Closes the tail of a 100 W servo's case and leads its two cables out. Depths count from the end of the case, positions from the motor's axis.

- Case: aluminium tube, 78 mm square. Two opposite corners, the upper one next to the drive housing and the lower one away from it, have 9.4 mm counterbores, 1.5 mm deep, 30 mm out and 30 mm up or down; an M4 screw comes through each and stands out 5.2 mm.
- The motor ends 12 mm inside the case.
- Two 6 mm cables, with plugs already fitted, leave one above the other toward the neighbouring drive housing. Each has a bought M10 gland, 13 mm across flats, that must be held against pull.
- Motor heat has to escape by natural air flow.
- The cap may stand out 40 mm.
- Indoors, 0 to 40 °C; flame-retardant.
- 1,500 a year.

The plugs are too big for a gland hole, so the cables cannot be threaded in. The cap has two round-ended notches, open to its rim, and the glands slide in complete with cables and nuts. The case then closes the notches. They are 10.3 mm wide and 18 mm apart.

ABS V0 is moulded into a cup 78 mm square and 23 mm deep, with 2.2 mm walls and 1° of draft. Being open to the rim, the notches need no slide in the mould.

Two 9 mm bosses stand 1.5 mm past the rim and drop into the case's counterbores, which locate the cap. Each holds a 6 mm long brass M4 insert, so repeated removal does not wear the plastic. The bosses are cored beyond the inserts against sink marks.

Twelve slots in the end face, 17 x 3 mm, and four more in the top let warm air rise out. The top ones need one slide.

The part in CadQuery (millimetres):

```python
"""Motor cap. Its rim lies on z = 0, the end of the case, and z points away from the motor; on the machine -y is up and +x points to the drive housing."""

from math import radians, tan
import cadquery as cq

HEAD = 78
HEAD_R = 2.5
PORT_AT = 30
CAP_DEPTH = 23
DRAFT = 1
SHELL_WALL, SHELL_INNER_R = 2.2, 1
VENT_L, VENT_W, VENT_PITCH, VENT_COLUMNS, VENT_ROWS = 17, 3, (22, 6), 2, 6
SIDE_VENT_IN, SIDE_VENT_ROWS = 14, 2  # in the top of the motor cap
GLAND_D = 10
GLAND_PITCH = 18
GLAND_IN = 10
MOTOR_CAP_AT = (PORT_AT, PORT_AT)
BOSS_D = 9
BOSS_OUT = 1.5
BOSS_RIB_T = 1.4
BOSS_DRAFT = 0.5
INSERT_D, INSERT_L, BOSS_STEP, BOSS_FLOOR = 5, 6, 0.2, 1.6  # beyond its insert a boss is cored into the wall, against sink
NOTCH_FLARE = 2
BOTH = (-1, 1)


def diagonal(x, y):
    return [(s * x, s * y) for s in BOTH]


def cup(length, depth, wall=0):
    """The drafted body of a cover on its rim; with wall, the room inside it."""
    return (
        cq.Workplane("XY")
        .rect(length - 2 * wall, HEAD - 2 * wall)
        .extrude(depth - wall, taper=DRAFT)
        .edges()
        .filter(lambda e: e.Center().z > 1)
        .fillet(SHELL_INNER_R if wall else HEAD_R)
    )


def notches(pitch, width, depth):
    """A pair of round-ended notches, open to a cap's rim."""
    r = width / 2
    foot = r + depth * tan(radians(NOTCH_FLARE))
    pair = cq.Workplane("YZ")
    for s in BOTH:
        y = s * pitch / 2
        pair = (
            pair.moveTo(y - foot, 0)
            .lineTo(y + foot, 0)
            .lineTo(y + r, depth)
            .threePointArc((y, depth + r), (y - r, depth))
            .close()
        )
    return pair.extrude(HEAD)


def cap_room(bosses_at):
    """The inside of a cap, round its two ribbed bosses. The glands go into their notches with leads and plugs on; the motor case closes these."""
    floor, spots = CAP_DEPTH - SHELL_WALL, [(x, -y) for x, y in diagonal(*bosses_at)]
    core, cored = INSERT_D / 2 - BOSS_STEP, CAP_DEPTH - BOSS_FLOOR

    # seen from the floor, towards the rim: y is reversed
    from_floor = cq.Plane(origin=(0, 0, floor), xDir=(1, 0, 0), normal=(0, 0, -1))
    x, y = bosses_at
    bosses = (
        cq.Workplane(from_floor)
        .pushPoints(diagonal(x, y))
        .circle(BOSS_D / 2 + floor * tan(radians(BOSS_DRAFT)))
        .extrude(floor, taper=BOSS_DRAFT)
    )
    ribs = (
        cq.Workplane(from_floor)
        .pushPoints(diagonal(x, y + BOSS_D / 2))
        .rect(BOSS_RIB_T, BOSS_D)
        .extrude(floor, taper=BOSS_DRAFT)
    )
    inserts = cq.Workplane("XY").pushPoints(spots).circle(INSERT_D / 2).extrude(INSERT_L - BOSS_OUT)
    cores = cq.Workplane("XY").pushPoints(spots).circle(core).extrude(cored, taper=DRAFT)

    return (
        cup(HEAD, CAP_DEPTH, SHELL_WALL)
        .cut(bosses)
        .cut(ribs)
        .union(inserts)
        .union(cores)
        .union(notches(GLAND_PITCH, GLAND_D + 0.3, GLAND_IN))
    )


def vented_cap(bosses_at):
    boss_ends = (
        cq.Workplane("XY", origin=(0, 0, -BOSS_OUT))
        .pushPoints([(x, -y) for x, y in diagonal(*bosses_at)])
        .circle(BOSS_D / 2)
        .circle(INSERT_D / 2)
        .extrude(BOSS_OUT)
    )
    vents = (
        cq.Workplane("XY", origin=(0, 0, CAP_DEPTH))
        .rarray(*VENT_PITCH, VENT_COLUMNS, VENT_ROWS)
        .slot2D(VENT_L, VENT_W)
        .extrude(-SHELL_WALL)
    )
    return cup(HEAD, CAP_DEPTH).cut(cap_room(bosses_at)).union(boss_ends).cut(vents)


side_vents = (
    cq.Workplane("XZ", origin=(0, 0, SIDE_VENT_IN))
    .rarray(*VENT_PITCH, VENT_COLUMNS, SIDE_VENT_ROWS)
    .slot2D(VENT_L, VENT_W)
    .extrude(HEAD)
)

result = vented_cap(MOTOR_CAP_AT).cut(side_vents)
```
